Oil at 250 bar has to stay in a cylinder while a chromed rod of 39.9 mm slides out of it, and this part closes that end. The cylinder has a 96 mm end face, an M68x2 thread 22 mm long, and behind it a 63 mm bore, in which the part may reach 42 mm deep. Outside, a rubber bellows grips a 56 mm diameter, 12 mm wide, and keeps dirt off the rod. Rod and cylinder hang between two pivots, so side load is small. The seals to be used are a 40 x 50 x 7 U-cup, and an O-ring of 3 mm cord with a 1.5 mm back-up ring. It must come out with hand tools for new seals. Needed: 400 a year.

Side load is small and the rod is chromed, so the gland can guide it directly, without a bush. Ductile iron suits that: it slides well on chrome and is strong enough for the thread. I turn it from continuous-cast bar, which is dense enough to hold oil.

The 40 mm bore is 64 mm long in all and holds the U-cup in a groove near the oil. That groove is 8 mm wide: at 7 mm, just the height of the cup, it would pinch the cup and leave it no room to swell. Outside, a 62.9 mm nose carries the O-ring in a groove whose floor lies 2.4 mm from the cylinder's bore, which squeezes the cord by a fifth. The groove is 5.5 mm wide to take the back-up ring on the side away from the oil, where it shuts the 0.05 mm gap.

The oil pushes outward with 25 × 1,861 mm² = 47 kN, all on the M68x2 thread. A 90 mm flange stops against the cylinder's face. Two 6 mm holes in it take a pin spanner.

The part in CadQuery (millimetres):

```python
"""Gland."""

import cadquery as cq

POINT = 0.3  # a drill's point, of its diameter

RUN = 0.1
BARREL_OUTSIDE = 86
BARREL_BORE = 63
ROD = 40
END_THREAD = (68, 2)
END_DEPTH = (22, 42)
END_FLANGE = 10
END_CORD, CORD_AT, RELIEF = 3, 34, 4  # the O-ring's cord, how far its middle lies behind the cylinder's end face, and the length of the thread's run-out
BACK_UP = 1.5
gland_groove = (BARREL_BORE - 1.6 * END_CORD, -CORD_AT - 2, -CORD_AT + 2 + BACK_UP)
ROD_SEAL = (50, -30, -22)  # the U-cup's groove: floor diameter, from and to; 1 mm wider than the cup is high
BOOT_CUFF = 12

edge = 1
bottom, top = -END_DEPTH[1], END_FLANGE + BOOT_CUFF
spigot = (BARREL_BORE - RUN) / 2
thread = END_THREAD[0] / 2
flange = (BARREL_OUTSIDE + 4) / 2
cuff = 56 / 2
bore = ROD / 2


def spanner_holes(radius=36, d=6, depth=6):
    """For a pin spanner."""
    drill = (
        cq.Workplane("XZ")
        .polyline([(0, 0), (d / 2, 0), (d / 2, -depth), (0, -depth - POINT * d)])
        .close()
        .revolve(360, (0, 0, 0), (0, 1, 0))
    )
    return drill.translate((radius, 0, END_FLANGE)).union(drill.translate((-radius, 0, END_FLANGE)))


outside = [
    (spigot - edge, bottom),
    (spigot, bottom + edge),
    (spigot, gland_groove[1]),
    (gland_groove[0] / 2, gland_groove[1]),
    (gland_groove[0] / 2, gland_groove[2]),
    (spigot, gland_groove[2]),
    (spigot, -END_DEPTH[0]),
    (thread - edge, -END_DEPTH[0]),
    (thread, -END_DEPTH[0] + edge),
    (thread, -RELIEF),
    (thread - END_THREAD[1], -RELIEF),
    (thread - END_THREAD[1], 0),
    (flange - edge, 0),
    (flange, edge),
    (flange, END_FLANGE - edge),
    (flange - edge, END_FLANGE),
    (cuff, END_FLANGE),
    (cuff, top - edge),
    (cuff - edge, top),
]
inside = [
    (bore + edge, top),
    (bore, top - edge),
    (bore, ROD_SEAL[2]),
    (ROD_SEAL[0] / 2, ROD_SEAL[2]),
    (ROD_SEAL[0] / 2, ROD_SEAL[1]),
    (bore, ROD_SEAL[1]),
    (bore, bottom + edge),
    (bore + edge, bottom),
]

result = (
    cq.Workplane("XZ")
    .polyline(outside + inside)
    .close()
    .revolve(360, (0, 0, 0), (0, 1, 0))
    .cut(spanner_holes())
)
```
